- Moves a quarter-wave plate 10 mm into an ellipsometer's beam and back. Datum: centre of the rail carriage's mounting face; x toward the solenoid, z into the carriage.
- Carriage: four M2 threads at x ±4, y ±6. Its rail begins at z 3.2 and reaches x 21.5.
- Wave plate cell: centre (−2, −32), barrel Ø9.95 × 2, flange 26 × 12 × 1 on the −z side, M2 screws 10.5 mm either side in y. It is turned ±10° when set.
- Solenoid plunger: Ø5.5, end at x 33, with a slot 1.65 wide and 5 deep at z 5; Ø2 cross pin at x 35.7.
- Ø6 rubber buffers at y −12.5 end the travel, touching at x −9 and x 5.
- Room: lid at z −5; polarizer, Ø15, at z +1 over the cell.
- Pull: 0.8 N at the start, 8 N at the end; x can point straight up.
- 30 a year.

With only 0.8 N to start it, and its own weight against it when x points up, the slide has to be light. In aluminium 6061-T6 its 2.7 cm³ weigh about 7 g; steel would weigh 21 g and use up 0.2 N of the pull.

The plate is 3 mm thick: with M2 pan heads of 1.6 mm it stays 0.4 mm off the lid. A 14 mm wide arm carries the cell, and its straight edges meet the buffers. The cell's flange lies in a 1 mm recess, which leaves too little metal for a thread, so two ribs 2 mm high bring the M2 threads to 4 mm. They stand beside the polarizer, 1 mm clear of it.

A narrow nose runs past the rail's end, where a 5 × 5 post rises to the plunger's height. Its 1.5 mm tongue enters the slot with 0.15 mm of play, and the Ø2.1 eye is loose on the pin, so small misalignments don't load the carriage.

It is milled from both sides and black anodised against stray light.

The part in build123d (millimetres):

```python
"""Compensator slide. z = 0 lies on the carriage; a post on the nose carries the tongue that enters the plunger."""

import math
from build123d import *

CLEARANCE = {2: 2.4, 2.5: 2.9, 3: 3.4, 4: 4.5, 5: 5.5, 6: 6.6, 8: 9}
SIDES = (-1, 1)  # either side of the carriage's centre
FLOOR = -9.5
RAIL_Y = 32
CARRIAGE_H = 8
CARRIAGE_X, CARRIAGE_HOLES = -8, [(sx * 4, sy * 6) for sx in SIDES for sy in SIDES]
STROKE, SLIDE_T, SLIDE_ARM, TONGUE_T, TONGUE_W, TONGUE_L, TONGUE_EYE, LINK_HOLE = 10, 3, 14, 1.5, 5, 6.7, 4.5, 2.1
SLIDE_Z = FLOOR - CARRIAGE_H
CELL_D = 10
CELL_L = 26
CELL_T = 1
CELL_SCREW_R = 10.5
CELL_RIB = (4, 2)
SOLENOID_X = 61
SOLENOID_Z = -12.5
PLUNGER_EYE = 23.3
EYE_X = SOLENOID_X - PLUNGER_EYE - STROKE
SLIDE_EYE, SLIDE_WINDOW, TONGUE_Z = (EYE_X - CARRIAGE_X, 0), (-STROKE - CARRIAGE_X, -RAIL_Y), SOLENOID_Z - SLIDE_Z
UP = (Align.CENTER, Align.CENTER, Align.MIN)


def circle(radius, angles):
    return [(radius * math.cos(math.radians(a)), radius * math.sin(math.radians(a))) for a in angles]


CELL_SCREWS = circle(CELL_SCREW_R, (90, 270))


def slide_outline(end):
    """The plate on the carriage with its arm for the wave plate, and its nose as far as x = end."""
    x, y, half = SLIDE_WINDOW[0], SLIDE_WINDOW[1] - CELL_SCREW_R - CELL_RIB[0] / 2, TONGUE_W / 2
    left, right = x - SLIDE_ARM / 2, x + SLIDE_ARM / 2
    with BuildSketch() as blank:
        Polygon((left, y), (right, y), (right, -9), (8, -9), (14, -half), (end, -half), (end, half), (14, half), (8, 9), (left, 9), align=None)
        fillet([blank.vertices().sort_by_distance((*corner, 0))[0] for corner in ((right, -9), (14, -half), (14, half))], 1.6)
    return blank.sketch


post = SLIDE_EYE[0] - TONGUE_EYE
with BuildPart() as slide:
    extrude(slide_outline(post), -SLIDE_T)
    with Locations((post - TONGUE_W / 2, 0)):
        Box(TONGUE_W, TONGUE_W, TONGUE_Z + TONGUE_T / 2, align=UP)
    with Locations((post, 0, TONGUE_Z)):
        Box(TONGUE_L, TONGUE_W, TONGUE_T, align=(Align.MIN, Align.CENTER, Align.CENTER))
    with Locations(SLIDE_EYE):
        Hole(LINK_HOLE / 2)
    with Locations(CARRIAGE_HOLES):
        Hole(CLEARANCE[2] / 2)
    with Locations((*SLIDE_WINDOW, -SLIDE_T)):
        Box(SLIDE_ARM, CELL_L + 2, CELL_T, align=UP, mode=Mode.SUBTRACT)
        Hole(CELL_D / 2)
    with Locations(SLIDE_WINDOW), Locations(CELL_SCREWS):
        Box(SLIDE_ARM, *CELL_RIB, align=UP)
        Hole(2 / 2)

result = slide.part
```
